- This part covers the top of a floating robot's electronics box, 200 × 160 mm over its walls, and carries two controller boards and three camera markers.
- Datum: the lid's centre, x right, y to the rear.
- Posts at (±87, ±67), each with an M5 thread 10 mm deep in its top.
- Controllers: two boards hang 10 mm below on M3 spacers. Each has holes on a 42 × 58 mm rectangle, centred at (−39, 1) and (44, 25).
- Markers stand on the top face: round feet 24 mm across at (0, −12) and (−88, 68), and a 25 mm square block at (68, 71). Nothing may stand proud beside them.
- The computer's wireless link works inside the box.
- Low weight matters. The lid comes off with its boards for service.
- Two a year.

A flat sheet does all of this. ABS lets the radio through and weighs 200 × 160 × 4 mm × 1.05 g/cm³ = 134 g; aluminium of that size would weigh about 345 g. It is cut on a CNC router, then countersunk; a laser would melt the edges and give off hydrogen cyanide.

The M5 heads decide the thickness. Their 11.2 mm countersinks go 2.6 mm deep and leave 1.4 mm of plastic under the head; 3 mm sheet would leave 0.4 mm.

Only three posts get a screw, since a marker foot covers the fourth at (−87, 67). The M5 screws pass through 6 mm holes.

Eight M3 holes, also countersunk, hold the spacers of the two boards. All heads lie flush, so the marker feet and the block find a flat face. The outline follows the box walls, with 1 mm corners.

The model, in build123d:

```python
"""Lid."""

from typing import NamedTuple
from build123d import *

PITCH = {2.5: 0.45, 3: 0.5, 4: 0.7, 5: 0.8}
CLEAR = {2.5: 2.9, 3: 3.4, 4: 4.5, 5: 5.5}
SINK = {2.5: 5.6, 3: 6.8, 5: 11.2}  # ISO 10642 heads
DOWEL_SLOT = 0.6  # between the end centres of a slot; the lid has none
BOX_W, BOX_D, PANEL_T = 200, 160, 3
FRAME_W, FRAME_D = BOX_W - 2 * PANEL_T, BOX_D - 2 * PANEL_T
LID_T = 4
POST = 20
POST_X = (FRAME_W - POST) / 2
POST_Y = (FRAME_D - POST) / 2
CONTROL_SCREW_X = 21
CONTROL_SCREW_Y = 29
CONTROL_AT = {"left": (-39, 1), "right": (44, 25)}
CONTROL_SCREWS = [(x, y) for x in (-CONTROL_SCREW_X, CONTROL_SCREW_X) for y in (-CONTROL_SCREW_Y, CONTROL_SCREW_Y)]
DOWN = (0, 0, -1)
BOTH = (-1, 1)


class Holes(NamedTuple):
    """Like holes: "drill", "ream", "tap", or "slot", drawn out along a line; they start at the points and run along way. A blind thread is drilled four pitches deeper, a blind reamed hole 0.6."""

    kind: str
    d: float
    at: list
    way: tuple
    depth: float
    blind: bool = False
    sink: float = 0
    along: tuple = ()

    @property
    def core(self):
        if self.kind in ("ream", "slot"):
            return round(self.d - (0.5 if self.d > 12 else 0.2), 1)
        return round(self.d - (PITCH[self.d] if self.kind == "tap" else 0), 2)

    @property
    def drilled(self):
        deeper = 4 * PITCH[self.d] if self.kind == "tap" else 0.6 if self.kind == "ream" else 0
        return self.depth + deeper * self.blind


def cut_slot(h):
    for width, depth, taper in ((h.d, h.depth, 0), (h.sink, h.sink - h.d, 45)):
        with BuildSketch(Plane(h.at[0], x_dir=h.along, z_dir=h.way)) as slot:
            SlotCenterToCenter(DOWEL_SLOT, width)
        extrude(slot.sketch, depth, taper=taper, mode=Mode.SUBTRACT)


def cut_holes(groups):
    for h in groups:
        if h.kind == "slot":
            cut_slot(h)
            continue
        with Locations(*[Plane(p, z_dir=-Vector(h.way)) for p in h.at]):
            if h.sink:
                CounterSinkHole(h.d / 2, h.sink / 2, h.depth, 90)
            else:
                Hole(h.d / 2, h.depth)
            if h.drilled > h.depth:
                Hole(h.core / 2, h.drilled)


def level(points, z):
    return [(x, y, z) for x, y in points]


POSTS = [(u * POST_X, v * POST_Y) for v in BOTH for u in BOTH]
LID_SCREWS = [(cx + x, cy + y) for cx, cy in CONTROL_AT.values() for x, y in CONTROL_SCREWS]
LID_POSTS = [(x, y) for x, y in POSTS if x > 0 or y < 0]  # a marker stands on the fourth corner
LID_HOLES = [Holes("drill", CLEAR[3], level(LID_SCREWS, LID_T), DOWN, LID_T, sink=SINK[3]), Holes("drill", 6, level(LID_POSTS, LID_T), DOWN, LID_T, sink=SINK[5])]

with BuildPart() as lid:
    with BuildSketch():
        RectangleRounded(BOX_W, BOX_D, 1)
    extrude(amount=LID_T)
    cut_holes(LID_HOLES)

result = lid.part
```
